It closes the cup round a ball launcher's throwing wheel and holds the wheel's outer bearing, 100,000 a year. With the wheel's axis and the cup's rim as datum, the cup has a 2 mm wall, is round at 33.2 mm inside radius on the side away from the ball channel, runs straight from the axis towards the channel and is open from 14.5 mm on, and has three bosses for 2.9 mm screws at 38 mm radius, at 0 and ±55° from the side away from the channel; the channel's tube is 60 mm outside, with its line 52 mm from the axis and 23 mm below the rim, and the way between cup and tube is 66 mm wide inside and open on top. The bearing sits in a soft sleeve 15 mm across and 7 mm high, with three lugs 3 mm wide and 1.5 mm proud, directly below the rim, and pushes sideways with 20 N; the tyre's upper edge turns 13 mm below the rim, and no finger in the channel may get in above it.

Two jobs meet in one ABS moulding: a stiff bearing seat and a guard. It parts at its underside and needs no slide.

The plate is 2 mm thick. Two ring ribs and eight radial ones, 2.5 mm high, stiffen it between the bearing and the screws. They narrow upwards by 1° a side, so that they leave the mould. The radial ones end 31 mm from the axis: if they were 0.7 mm longer, the one towards the channel would overhang the plate's edge by 0.2 mm, which is an undercut. The sleeve's pocket hangs 7 mm below, with three keyways and a flared mouth.

A spigot 1.5 mm deep places the cover in the cup, with a 10° flank that leads it in and leaves about 0.2 mm at its root. Towards the channel the cup's straight sides don't stop it; there the screws place it, with 0.15 mm of play in their 3.2 mm holes. Three lugs take screws into the bosses, and their clamping carries the sideways force.

Towards the channel the plate runs on as a hood to 31.5 mm from the axis, where it stops about 0.8 mm short of the tube's flank. From the hood a skirt, 1.6 mm thick and 65 mm wide, drops 11.5 mm. It ends 1.5 mm above the tyre's edge, which shuts the opening to fingers. The shape is symmetrical, so one mould serves both wheels.

The model, in CadQuery:

```python
"""Wheel cover."""

import math
import cadquery as cq

WALL = 2
WHEEL_GAP = 44
WHEEL_D = 60
WHEEL_X = (WHEEL_GAP + WHEEL_D) / 2
LUG_X = 37.5
TYRE_W = 20
CUP_R = 33
CUP_TOP = 23
COVER_SCREW_R, COVER_SCREW_TURNS, HOOD_X = 38, (-55, 0, 55), 20.5
SKIRT_X, SKIRT_GAP = 29.2, 1.5  # the cover shuts the window off above the tyre
SLEEVE_D = 15
SLEEVE_LUG = (3, 1.5)
SLEEVE_LIP = 1
BEARING = (5, 11, 5)  # 685: bore, outside, width
LEAD_IN = 0.5
SLEEVE_H = BEARING[2] + 2 * SLEEVE_LIP
CLEAR = 3.2
BOSS = 6.2


def tan(degrees):
    return math.tan(math.radians(degrees))


def polar(r, degrees):
    return r * math.cos(math.radians(degrees)), r * math.sin(math.radians(degrees))


def pillar(d, start, end, draft=1):
    """A round of diameter d at height start that widens by its draft toward height end."""
    end_r = d / 2 + abs(end - start) * tan(draft)
    return (
        cq.Workplane("XZ")
        .polyline([(0, start), (d / 2, start), (end_r, end), (0, end)])
        .close()
        .revolve(360, (0, 0, 0), (0, 1, 0))
    )


def block(x, length, width, start, end, draft=0.6):
    """A block of that length and width at height start that narrows by its draft toward height end."""
    less = abs(end - start) * tan(draft)
    return (
        cq.Workplane("XY", origin=(x, 0, start))
        .rect(length, width)
        .workplane(offset=end - start)
        .rect(length - 2 * less, width - 2 * less)
        .loft(ruled=True)
    )


CUP_FACE = LUG_X - WHEEL_X
COVER_SCREWS = [polar(COVER_SCREW_R, a) for a in COVER_SCREW_TURNS]


def sleeve_outline(larger):
    return (
        cq.Sketch()
        .circle(SLEEVE_D / 2 + larger)
        .parray(SLEEVE_D / 2, 0, 360, 3)
        .rect(2 * (SLEEVE_LUG[1] + larger), SLEEVE_LUG[0] + 2 * larger)
        .reset()
        .clean()
    )


def make_wheel_cover():
    """Its underside lies on z = 0; it reaches in over the channel's window."""
    # spigot in the cup
    spigot = (
        pillar(2 * CUP_R - 0.4, -1.5, 0, 10)
        .cut(pillar(2 * CUP_R - 2.8, 0, -1.5))
        .intersect(cq.Workplane("XY", origin=(CUP_FACE, 0, 0)).box(100, 100, 10, centered=(False, True, True)))
    )

    hood_r = CUP_R + WALL + 0.3
    cover = (
        cq.Workplane("XY")
        .moveTo(HOOD_X - WHEEL_X, -hood_r)
        .lineTo(0, -hood_r)
        .threePointArc((hood_r, 0), (0, hood_r))
        .lineTo(HOOD_X - WHEEL_X, hood_r)
        .close()
        .extrude(WALL)
        .union(cq.Workplane("XY").pushPoints(COVER_SCREWS).circle(BOSS / 2 + 0.3).extrude(WALL))
        .union(spigot)
        .union(block(SKIRT_X - WHEEL_X, 1.6, 2 * CUP_R - 1.2, 0, TYRE_W / 2 + SKIRT_GAP - CUP_TOP))
    )

    for d in (48, 22):  # ring ribs
        cover = cover.union(pillar(d, WALL, WALL + 2.5, -1).cut(pillar(d - 2.4, WALL, WALL + 2.5)))
    rib = block(20.65, 20.7, 1.2, WALL, WALL + 2.5, 1)  # ends short of the hood's edge, so that nothing overhangs
    for i in range(8):
        cover = cover.union(rib.rotate((0, 0, 0), (0, 0, 1), 45 * i))

    sleeve = (
        cq.Workplane("XY")
        .placeSketch(
            sleeve_outline(1.8),
            sleeve_outline(1.8 - SLEEVE_H * tan(1)).moved(cq.Location(cq.Vector(0, 0, -SLEEVE_H))),
        )
        .loft()
    )
    sleeve_end = cq.Workplane("XY", origin=(0, 0, -SLEEVE_H))
    return (
        cover.union(sleeve)
        .cut(sleeve_end.placeSketch(sleeve_outline(0)).extrude(SLEEVE_H, combine=False, taper=0.6))
        .cut(sleeve_end.placeSketch(sleeve_outline(LEAD_IN)).extrude(2 * LEAD_IN, combine=False, taper=30))
        .cut(cq.Workplane("XY").pushPoints(COVER_SCREWS).circle(CLEAR / 2).extrude(WALL))
    )


result = make_wheel_cover()
```
